Datum: the motor's shaft axis, at the underside of a 6 mm aluminium deck.
- The part hangs a gearmotor under the deck. Its pinion meshes with a large gear above, and the motor must come out downward while the gear stays in place.
- Motor: 60 mm diameter, pilot 25 mm by 4 mm high, four M5 threads 12 mm deep at (±17, ±17).
- Deck: M5 threads at (±38, ±24), and two 6 mm dowels standing down at (±38, 0), which fix the gears' centre distance. The shaft passes up through a 25 mm hole. The pinion, 38 mm across, does not, so it is loosened first and stays above.
- Room: two tubes run under the deck with faces at y = ±34. A sensor bracket ends at x = -53.
- Load: 1.1 kN sideways on the pinion, 29 mm above the deck's underside, in either direction of turn.
- Outdoors, under cover. One a machine, ten a year.

Screwed straight to the deck from above, the motor would have two of its screws under the large gear. This plate carries the motor on countersunk screws from its upper face, and is itself held from below, so motor and plate come down together. The outer screws lie 45 mm from the axis and clear the motor's side by about 10 mm, heads included.

The centre distance depends on position, so the 25 mm pilot bore and two 6.05 mm dowel holes are reamed in a jig. The countersunk holes are drilled there too; the outline and the outer screws' holes are laser-cut in 6061-T6.

The plate measures 92 × 64 mm, which leaves 2 mm to each tube and 7 mm to the bracket. The pinion's force tips it with 1.1 kN × 29 mm = 32 N m. Two screws 48 mm from the opposite pair take about 330 N each, which is little for M5. The 6 mm thickness sinks the M5 heads and leaves 10 mm of a 16 mm screw in the motor.

The part in build123d (millimetres):

```python
"""Slew motor plate. z = 0 is the middle of its thickness; its upper face, z = 3, lies against the deck's underside."""

from collections import namedtuple
from build123d import *

Z = Vector(0, 0, 1)
SIDES = (-1, 1)
PITCH = {3: 0.5, 4: 0.7, 5: 0.8, 6: 1, 8: 1.25, 10: 1.5, 12: 1.75, 16: 1.5, 25: 1.5}
CLEAR = {3: 3.4, 4: 4.5, 5: 5.5, 6: 6.6, 8: 8.5, 10: 10.5}
Hole = namedtuple("Hole", "at along d depth thread sink reamed pointed", defaults=(0, 0, False, False))
Plate = namedtuple("Plate", "t corners cuts slots holes", defaults=((), (), ()))


def clear(at, along, screw, depth, sunk=False):
    return Hole(Vector(at), along, CLEAR[screw], depth, sink=round(2.24 * screw + 0.1, 1) * sunk)


def grid(x, y):
    return [(i * x, j * y) for i in SIDES for j in SIDES]


DOWEL_D = 6
SLEW_PILOT = 25
SLEW_MOTOR_SCREWS = grid(17, 17)
SLEW_PLATE_T, SLEW_PLATE_SCREWS = 6, grid(38, 24)  # the motor comes down on this plate while the large gear stays in place
SLEW_PLATE_DOWELS = [(s * 38, 0) for s in SIDES]  # with the motor's pilot they fix the gears' centre distance
SLEW_MOTOR_PLATE = Plate(SLEW_PLATE_T, [(-46, -32, 5), (46, -32, 5), (46, 32, 5), (-46, 32, 5)], [(x, y, CLEAR[5]) for x, y in SLEW_PLATE_SCREWS], holes=[
    *(clear((x, y, SLEW_PLATE_T / 2), -Z, 5, SLEW_PLATE_T, True) for x, y in SLEW_MOTOR_SCREWS), Hole(Vector(0, 0, SLEW_PLATE_T / 2), -Z, SLEW_PILOT, SLEW_PLATE_T, reamed=True),
    *(Hole(Vector(x, y, SLEW_PLATE_T / 2), -Z, DOWEL_D + 0.05, SLEW_PLATE_T, reamed=True) for x, y in SLEW_PLATE_DOWELS)])


def drill(holes):
    """Cuts the holes into the piece that is being built."""
    cutters = []
    for h in holes:
        mouth = Plane(h.at, z_dir=h.along)
        cutters.append(Solid.make_cylinder(h.d / 2, h.thread or h.depth, mouth))
        if h.thread and h.depth > h.thread:
            cutters.append(Solid.make_cylinder((h.d - PITCH[h.d]) / 2, h.depth, mouth))
        if h.pointed:
            cutters.append(Solid.make_cone(h.d / 2, 0, 0.3 * h.d, mouth.offset(h.depth)))
        if h.sink:
            cutters.append(Solid.make_cone(h.sink / 2, h.d / 2, (h.sink - h.d) / 2, mouth))
    if cutters:
        add(cutters, mode=Mode.SUBTRACT)


def outline(corners):
    with BuildSketch() as sketch:
        Polygon(*[c[:2] for c in corners], align=None)
        for x, y, radius in corners:
            if radius:
                fillet(sketch.vertices().sort_by_distance((x, y, 0))[0], radius)
    return sketch.sketch


p = SLEW_MOTOR_PLATE

shape = outline(p.corners)
with BuildPart() as part:
    with BuildSketch():
        add(shape)
        for x, y, d in p.cuts:
            with Locations((x, y)):
                Circle(d / 2, mode=Mode.SUBTRACT)
        for x, y, length, width, angle in p.slots:
            with Locations((x, y)):
                SlotOverall(length, width, rotation=angle, mode=Mode.SUBTRACT)
    extrude(amount=p.t / 2, both=True)
    drill(p.holes)

result = part.part
```
